A robot's shoulder turns on a vertical axis and carries a second, horizontal joint. Zero is where the axes cross; z is up, y runs along the horizontal joint.

Below: a 94 mm spigot from z = −67 to −56, with a stop at −67, eight radial M4 threads at z = −61.5 (first at 22.5°) and a 3 mm key pin at 0°, 2.7 mm proud. A rubber band 105 mm across goes over the screws.

Joint unit: flange 82 mm across and 28 mm long, front face at y = −53.5; behind it a 63 mm body, with electronics to y = 35 that must be reachable. Their cables come up through the spigot and pass under the body. Eight M4 × 30 screws on a 72 mm circle, first at 22.5°, enter 7 mm past the flange; a 3 mm dowel sits at x = −36. The next link turns at y = −54.5.

A 2.5 mm trim starts at y = 17.75, rounded at 33 mm radius to z = −49.5, and a rear cover lies on it. M3 × 16 screws, their heads seated at y = 27.5, go through both at x, z = ±33, 34 and ±41.5, −30.

Peaks: 107 N m about either axis, 120 N m tilt at the spigot. 200 a year.

This is a bent hollow body that turns a vertical neck into a horizontal outlet. Sand casting in A356 gives that shape for the price of a pattern and core boxes, with milling at the neck, seat and rim.

The wall is 3.5 mm. The joint slides into an 82 mm bore and is screwed to an 8 mm ledge, which gives 7 mm of thread. Its dowel hole is blind.

The neck is a skirt with a 4.2 mm wall, thick enough to sink M4 countersunk heads under the band. At that section, less its holes, 120 N m gives about 5 MPa. A slot in the skirt's end drops over the key pin.

The back is cut open at y = 17.75, well short of the electronics, so the whole board stands clear once the cover is off. The cover's screws go into columns tied to the wall. At the lower two the rim curves, so small spot faces let the drill start square.

The model, in FreeCAD:

```python
"""Shoulder housing."""

import math
import FreeCAD as App
import Part
from FreeCAD import Vector

WALL = 3.5
CAST_FILLET = 2
LEAD_IN, EDGE = 0.5, 0.3
SLIP = 0.04
PITCH = 0.5  # of the cover's screws
CLEAR = 4.5
SUNK = 2.24  # ISO 10642 head, in diameters
DOWEL_D = 3
DOWEL_DEPTH = 3.5

# The module that the housing takes
GEAR_R, FLANGE_L, LEDGE = 41, 28, 8
MOUNT_R, MOUNT_SCREW, MOUNT_AT = 36, 4, 22.5
MOTOR_R = 31.5

BAND_T = 1.3
BAND_W = 11
RADIALS = 8
RADIAL_AT = 22.5
RADIAL_SINK = 0.3
KEY_SLOT_W = DOWEL_D + SLIP / 2
KEY_SLOT_L = 7.2
BAND_R, SPIGOT_R, BAND_SCREW = 52.5, 47, 4

ROWS = ((-52.5, -56, 52.5, -56, 52.5, 2, 2), (-52.5, -54.5, 52, -28, 53, 2, 2), (-52.5, -53, 50, -2, 53.5, 2, 2),
        (-52.6, -51.5, 46.5, 28.5, 53.5, 2.05, 2), (-52.8, -50, 43, 50, 52.5, 2.15, 2.1), (-53, -49, 22, 50.5, 52.5, 2.1, 2.2),
        (-53.1, -48, -3, 51, 51.5, 2.05, 2.2), (-53.3, -47, -30, 51, 49, 2, 2.15), (-53.5, -46, -53.5, 46, 46, 2, 2))
COVER, TRIM = (19, 32, -48.3), 2.5
SCREWS, SCREW_SEAT = ((33, 34), (41.5, -30)), 27.5
INLET, OUTLET = ROWS[0][1], ROWS[-1][0]
SCREW_SPOTS = [(side * x, z) for x, z in SCREWS for side in (1, -1)]
COVER_SCREW = (3, 16)
COLUMN_R = 4.7
RIM_SPOT_D, RIM_SPOT_Y = 5, 19.5  # spot faces for the shoulder cover's lower screws, where the rim curves
NECK_ROOT = 2.5  # the floor that ties a neck to its housing's wall

FLANGE_Y = OUTLET + FLANGE_L
LEDGE_Y = FLANGE_Y + LEDGE


def turned(points):
    """A solid turned about z, from the (r, z) corners of its half section."""
    corners = [Vector(r, 0, z) for r, z in points]
    return Part.Face(Part.makePolygon(corners + corners[:1])).revolve(Vector(0, 0, 0), Vector(0, 0, 1), 360)


def placed(tool, spot, way):
    """The tool at a spot, with its z pointing along way."""
    return tool.transformed(App.Placement(spot, App.Rotation(Vector(0, 0, 1), way)).toMatrix())


def polar(r, angle):
    return r * math.cos(math.radians(angle)), r * math.sin(math.radians(angle))


def blind_hole(d, depth, above=0.5):
    """A tapped hole; the drill runs on past it and ends in its point."""
    core, floor = (d - PITCH) / 2, -depth - 2 * PITCH
    point = floor - core / math.tan(math.radians(59))
    return turned([(0, point), (core, floor), (core, -depth), (d / 2, -depth), (d / 2, above), (0, above)])


def dowel_hole():
    """A blind hole that keeps its dowel from dropping through; it is reamed down to the drill's point."""
    core = (DOWEL_D - 0.2) / 2
    point = -DOWEL_DEPTH - core / math.tan(math.radians(59))
    return turned([(0, point), (core, -DOWEL_DEPTH), (DOWEL_D / 2, -DOWEL_DEPTH), (DOWEL_D / 2, 0.5), (0, 0.5)])


def faired(rows, s):
    """The row at s, from 0 to 1, on the cubic B-spline that the rows control."""
    padded = [[2 * a - b for a, b in zip(*rows[:2])], *rows, [2 * b - a for a, b in zip(*rows[-2:])]]
    k = min(max(int(s * (len(rows) - 1)), 0), len(rows) - 2)
    t = s * (len(rows) - 1) - k
    weights = ((1 - t) ** 3, 3 * t**3 - 6 * t * t + 4, -3 * t**3 + 3 * t * t + 3 * t + 1, t**3)
    return [sum(w * v for w, v in zip(weights, column)) / 6 for column in zip(*padded[k:k + 4])]


def oval(turn, fullness):
    """A point of the unit superellipse: fullness 2 is a circle, 3 is squarer."""
    c, s = math.cos(turn), math.sin(turn)
    r = (abs(c) ** fullness + abs(s) ** fullness) ** (-1 / fullness)
    return c * r, s * r


def half_outline(points):
    """A smooth curve that leaves the middle plane x = 0 square to it, and comes back likewise."""
    poles = [points[0] + Vector(points[1].x * 1.01 / 3, 0, 0), *points[1:-1],
             points[-1] + Vector(points[-2].x * 1.01 / 3, 0, 0)]
    last = len(points) - 1
    # settle the inner poles until the curve, with its knots one apart, runs through the points
    for _ in range(50):
        for i in range(1, last):
            before = 1 / 4 if i == 1 else 1 / 6
            after = 1 / 4 if i == last - 1 else 1 / 6
            poles[i] = (points[i] - poles[i - 1] * before - poles[i + 1] * after) * (1 / (1 - before - after))
    curve = Part.BSplineCurve()
    curve.buildFromPolesMultsKnots([points[0], *poles, points[-1]], [4] + [1] * (last - 1) + [4],
                                   [float(k) for k in range(last + 1)], False, 3)
    return curve.toShape()


def mirrored(shape):
    return shape.mirror(Vector(0, 0, 0), Vector(1, 0, 0))


def largest(shape):
    return max(shape.Solids, key=lambda s: s.Volume)


def skinned(outlines, ends):
    """The solid inside a loft through half outlines, its mirror image, and the faces that close its ends."""
    side = Part.makeLoft([Part.Wire([edge]) for edge in outlines], False, False, False, 8).Faces[0]
    skin = Part.Compound([side, mirrored(side), *ends])
    skin.sewShape()
    solid = Part.Solid(skin.Shells[0])
    if solid.Volume < 0:
        solid.reverse()
    return solid


def bent_body(rows, wall=0):
    """A housing's body, lofted through sections that fan out from inlet to outlet; with wall, the room inside it."""
    def spot(s, turn):
        inner_y, inner_z, outer_y, outer_z, half, *fullness = faired(rows, s)
        u, v = oval(turn, fullness[math.cos(turn) < 0])
        return Vector(v * half, (inner_y * (1 + u) + outer_y * (1 - u)) / 2, (inner_z * (1 + u) + outer_z * (1 - u)) / 2)

    def inside(s, turn):
        normal = (spot(s + 0.01, turn) - spot(s - 0.01, turn)).cross(spot(s, turn + 0.01) - spot(s, turn - 0.01))
        normal.normalize()
        square = (spot(s, 0) - spot(s, math.pi)).cross(Vector(1, 0, 0))
        square.normalize()
        flat = normal - square * normal.dot(square)
        return spot(s, turn) + flat * (wall / flat.Length / max(flat.Length, 0.75))

    outlines = [half_outline([inside(k / 16, j * math.pi / 12) for j in range(13)]) for k in range(17)]
    return skinned(outlines, [Part.Face(Part.Wire([edge, mirrored(edge)])) for edge in (outlines[0], outlines[-1])])


def cover_side(beyond):
    """All that lies on the cover's side of its edge, from `beyond` past the middle of the trim."""
    y, radius, z = COVER
    corner = Vector(0, y + beyond, z + beyond)
    side = Part.makeBox(140, 100, 150, corner - Vector(70, 0, 0))
    return side.makeFillet(radius - beyond, [e for e in side.Edges if e.CenterOfMass.isEqual(corner, 0.01)])


def columns():
    """The cover's screws stand in columns, tied to the wall."""
    out = []
    for x, z in SCREW_SPOTS:
        spot = Vector(x, 0, z)
        outward = spot * (1 / spot.Length)
        aside = Vector(-outward.z, 0, outward.x) * COLUMN_R
        arc = Part.Arc(spot + aside, spot - outward * COLUMN_R, spot - aside).toShape()
        lines = Part.makePolygon([spot - aside, spot - aside + outward * 25, spot + aside + outward * 25, spot + aside])
        out.append(Part.Face(Part.Wire([arc, *lines.Edges])).extrude(Vector(0, 70, 0)))
    return out


def rounded(room, axis, level):
    """The room with a cast fillet where its wall meets the flat at this level."""
    rim = [e for e in room.Edges
           if abs(e.CenterOfMass.dot(axis) - level) < 0.01 and isinstance(e.Curve, Part.BSplineCurve)]
    return room.makeFillet(CAST_FILLET, rim)


def housing_room():
    """Inside the wall, but for the columns, the neck's floor, and the sleeve and ledge that hold the module."""
    throat, floor = -GEAR_R * 0.6, INLET + NECK_ROOT
    room = bent_body(ROWS, WALL)
    # one half of the room, in two parts that meet at the throat
    low = largest(room.common(Part.makeBox(70, 140, throat - floor, Vector(0, -70, floor))))
    high = largest(room.common(Part.makeBox(70, 70 - LEDGE_Y, 70 - throat, Vector(0, LEDGE_Y, throat))))
    low = rounded(low, Vector(0, 0, 1), floor)
    high = rounded(high, Vector(0, 1, 0), LEDGE_Y)
    sleeve = Part.makeCylinder(GEAR_R + WALL, LEDGE_Y - OUTLET + 5, Vector(0, OUTLET - 5, 0), Vector(0, 1, 0))
    half = low.cut(sleeve).fuse(high).removeSplitter()
    room = largest(half.fuse(mirrored(half)).removeSplitter())
    return room.cut(columns())


housing = bent_body(ROWS).cut(housing_room()).cut(cover_side(-TRIM / 2))

# A skirt that goes over a hub; and the bore in it
end, outer_r = INLET - BAND_W, BAND_R - BAND_T
neck = turned([(0, INLET), (outer_r, INLET), (outer_r, end + EDGE), (outer_r - EDGE, end), (0, end)])
floor = INLET + NECK_ROOT + 0.3
bore = turned([(0, floor), (SPIGOT_R, floor), (SPIGOT_R, end + LEAD_IN), (SPIGOT_R + 2 * LEAD_IN, end - LEAD_IN), (0, end - LEAD_IN)])
housing = housing.fuse(neck).removeSplitter().cut(bore)

# The seat and the tapped ledge that take a module
ledge_r = MOTOR_R + 0.5
gear_seat = turned([(0, 1), (GEAR_R + LEAD_IN, 1), (GEAR_R + LEAD_IN, 0), (GEAR_R, -LEAD_IN), (GEAR_R, -FLANGE_L),
                    (ledge_r, -FLANGE_L), (ledge_r, -FLANGE_L - LEDGE - 1), (0, -FLANGE_L - LEDGE - 1)])
housing = housing.cut(placed(gear_seat, Vector(0, OUTLET, 0), Vector(0, -1, 0)))
mounts = []
for k in range(8):
    x, z = polar(MOUNT_R, MOUNT_AT + 45 * k)
    mounts.append(Part.makeCylinder(MOUNT_SCREW / 2, LEDGE + 1.5, Vector(x, FLANGE_Y - 0.5, z), Vector(0, 1, 0)))
housing = housing.cut(mounts)

# Where the ledge takes the dowel that clocks a module
housing = housing.cut(placed(dowel_hole(), Vector(-MOUNT_R, FLANGE_Y, 0), Vector(0, -1, 0)))

cover_hole = blind_hole(COVER_SCREW[0], COVER_SCREW[1] + 1.5)
housing = housing.cut([placed(cover_hole, Vector(x, SCREW_SEAT, z), Vector(0, 1, 0)) for x, z in SCREW_SPOTS])
housing = housing.cut([Part.makeCylinder(RIM_SPOT_D / 2, 5, Vector(x, RIM_SPOT_Y, z), Vector(0, 1, 0))
                       for x, z in SCREW_SPOTS if z < 0])

hole_r, head_r = CLEAR / 2, SUNK * BAND_SCREW / 2
radial = turned([(0, -5), (hole_r, -5), (hole_r, hole_r - head_r), (head_r, 0), (head_r, 0.5), (0, 0.5)])
radials = []
for k in range(RADIALS):
    angle = RADIAL_AT + 360 * k / RADIALS
    x, y = polar(BAND_R - BAND_T - RADIAL_SINK, angle)
    radials.append(placed(radial, Vector(x, y, INLET - BAND_W / 2), Vector(*polar(1, angle), 0)))
housing = housing.cut(radials)

# In a skirt that is open downward at the level `end`
key_slot = Part.makeBox(BAND_R - SPIGOT_R + 1, KEY_SLOT_W, KEY_SLOT_L + 1, Vector(SPIGOT_R - 1, -KEY_SLOT_W / 2, end - 1))
housing = housing.cut(key_slot)

result = housing.removeSplitter()
Part.show(result)
```
